A long track table overhangs its bracket at both ends and needs an upright plate along its length. Take x from the bracket's centre and heights from the upper face of the bracket's foot plate.

- The foot plate is 510 mm long, from x = −255 to 255.
- A table support plate lies at 91 mm, from x = −425 to 545. It needs holding up close to both ends.
- Two 10 mm cross ribs stand at x = ±205. Each has a notch in its upper edge, 10.2 mm wide and 28 mm deep, to let this part through.
- A drive pushes along the track with up to 1.8 kN, 69 mm above the support plate's underside.
- All the joints are permanent. 40 a year, painted.

One flat piece can do this, laser-cut from 10 mm S235 to suit the ribs' notches. It runs from x = −412 to 540, nearly the whole support plate.

Between the ribs it is only a strip 28 mm high, which drops into the notches from above, so the web passes through in one length. Outside the ribs it reaches down to the foot plate, and is welded there as well as to the support plate.

The overhanging ends taper from the foot to 6 mm at the tips, since bending falls off toward a free end.

The strip is the weak section. The push acts 69 + 14 = 83 mm above its mid-height, which gives 1,800 × 0.083 = 149 N·m. On a section modulus of 10 × 28² / 6 = 1,307 mm³ that is 114 MPa. The push along the strip adds 1,800 / 280 = 6 MPa. The sum is about half of S235's yield of 235 MPa, even if the support plate welded to it gave no help.

CAD program (CadQuery, mm):

```python
"""Bracket web, drawn lying flat: y is the height above the foot plate, z the thickness."""

import cadquery as cq

TOP_Z = 560
PLATE_T = 12
WEB_T = 10
WEB_ENDS = (-412, 540)
WEB_FOOT = (-250, 255)
WEB_STRIP = 28
WEB_TIP = 6
RIB_X = 205
TABLE_Z, TABLE_T = 693, 20
BASE_Z, BEAM_Z = TOP_Z + PLATE_T, TABLE_Z - TABLE_T - WEB_T

height, inner = BEAM_Z - BASE_Z, RIB_X + WEB_T / 2

result = (
    cq.Workplane("XY")
    .polyline([
        (WEB_FOOT[0], 0),
        (-inner, 0),
        (-inner, height - WEB_STRIP),
        (inner, height - WEB_STRIP),
        (inner, 0),
        (WEB_FOOT[1], 0),
        (WEB_ENDS[1], height - WEB_TIP),
        (WEB_ENDS[1], height),
        (WEB_ENDS[0], height),
        (WEB_ENDS[0], height - WEB_TIP),
    ])
    .close()
    .extrude(WEB_T)
)
```
